- Holds a small gas sensor box in front of a robot's tower.
- Datum: the hole for the box's lead in the tower's flat front face.
- Tower: M4 threads at (±76, -29) and (±47, +29) mm.
- Box: 72 mm wide, its back 36 mm in front of the tower. M4 threads in its back at (±18, +20) mm, and a 10 mm round bush at the datum, through which the lead runs straight into the tower.
- Room: a lidar ends 37 mm below the datum, and a hood begins 43 mm above it.
- Load: box of about 0.2 kg, its middle 74 mm from the tower; 6 N when shaken at 3 g.
- The box must be unscrewed from outside, without opening the tower.
- Wet, with traces of hydrogen sulphide. 60 a year.

The box stands clear of the tower and has its threads in its back, so the bracket is a hat: a crown behind the box, two webs, and two ears on the tower. It is laser cut from 2 mm 5052, bent four times and powder coated.

The crown is 76 mm wide and its face lies 36 mm out. The box is screwed to it from behind on the bench. The ears then reach past the box on both sides, so the four tower screws are driven from the front and release the box with its bracket.

At 72 mm high it fits between lidar and hood. The two rows of tower screws are 58 mm apart, so 6 N × 74 mm pulls the upper row with only about 8 N. A 10.6 mm hole lets the bush through. Both webs have a window of 16 × 52 mm.

The model, in CadQuery:

```python
"""Sensor bracket.

The origin lies on the tower's face, 545 below the datum; z points up and y into the tower.
"""

import cadquery as cq

CLEAR = {3: 3.4, 4: 4.5, 5: 5.5, 6: 6.6, 8: 9.0}

THIN = 2
LEAD_HOLE = 10
BOX = (72, 76, 67)
BOX_Z = 519
BOX_STAND = 36
BOX_SCREWS = [(-18, 46), (18, 46)]
BRACKET_H, BRACKET_X, BRACKET_SCREWS = 72, 84, [(-76, 516), (76, 516), (-47, 574), (47, 574)]
BRACKET_Z, BOX_LEAD_Z = 510, 545
BRACKET_WINDOW = (-26, -10, 522, 574)  # in both webs

x = BOX[0] / 2 + THIN

# Folded sheet: inside bends first, then outside bends
half = [
    (0, -BOX_STAND),
    (x, -BOX_STAND),
    (x, -THIN),
    (BRACKET_X, -THIN),
    (BRACKET_X, 0),
    (x - THIN, 0),
    (x - THIN, THIN - BOX_STAND),
    (0, THIN - BOX_STAND),
]
bracket = (
    cq.Workplane("XY", origin=(0, 0, BRACKET_Z))
    .polyline(half[1:-1] + [(-u, v) for u, v in half[-2:0:-1]])
    .close()
    .extrude(BRACKET_H)
    .edges("|Z")
    .filter(lambda e: abs(e.Center().x) < BRACKET_X - 1 and 1 - BOX_STAND < e.Center().y < -1)
    .fillet(THIN)
    .edges("|Z")
    .filter(lambda e: abs(e.Center().x) < BRACKET_X - 1 and not 1 - BOX_STAND < e.Center().y < -1)
    .fillet(2 * THIN)
)

# Upper outer corners of the flanges
u0, u1 = x + 16, BRACKET_X + 10
v0, v1 = BRACKET_Z + 14, BRACKET_Z + BRACKET_H + 10
for side in (-1, 1):
    corner = (
        cq.Workplane("XZ")
        .center(side * (u0 + u1) / 2, (v0 + v1) / 2)
        .rect(u1 - u0, v1 - v0)
        .extrude(THIN)
        .edges("|Y")
        .fillet(4)
    )
    bracket = bracket.cut(corner)

# Windows
y0, y1, z0, z1 = BRACKET_WINDOW
window = (
    cq.Workplane("YZ")
    .center((y0 + y1) / 2, (z0 + z1) / 2)
    .rect(y1 - y0, z1 - z0)
    .extrude(x, both=True)
    .edges("|X")
    .fillet(3)
)
bracket = bracket.cut(window)

# Screw holes and lead hole
flange_holes = cq.Workplane("XZ").pushPoints(BRACKET_SCREWS).circle(CLEAR[4] / 2).extrude(THIN)
box_holes = (
    cq.Workplane("XZ", origin=(0, -BOX_STAND, 0))
    .pushPoints([(u, v + BOX_Z) for u, v in BOX_SCREWS])
    .circle(CLEAR[4] / 2)
    .extrude(-THIN)
)
lead_hole = (
    cq.Workplane("XZ", origin=(0, -BOX_STAND, 0))
    .center(0, BOX_LEAD_Z)
    .circle((LEAD_HOLE + 0.6) / 2)
    .extrude(-THIN)
)

result = bracket.cut(flange_holes).cut(box_holes).cut(lead_hole)
```
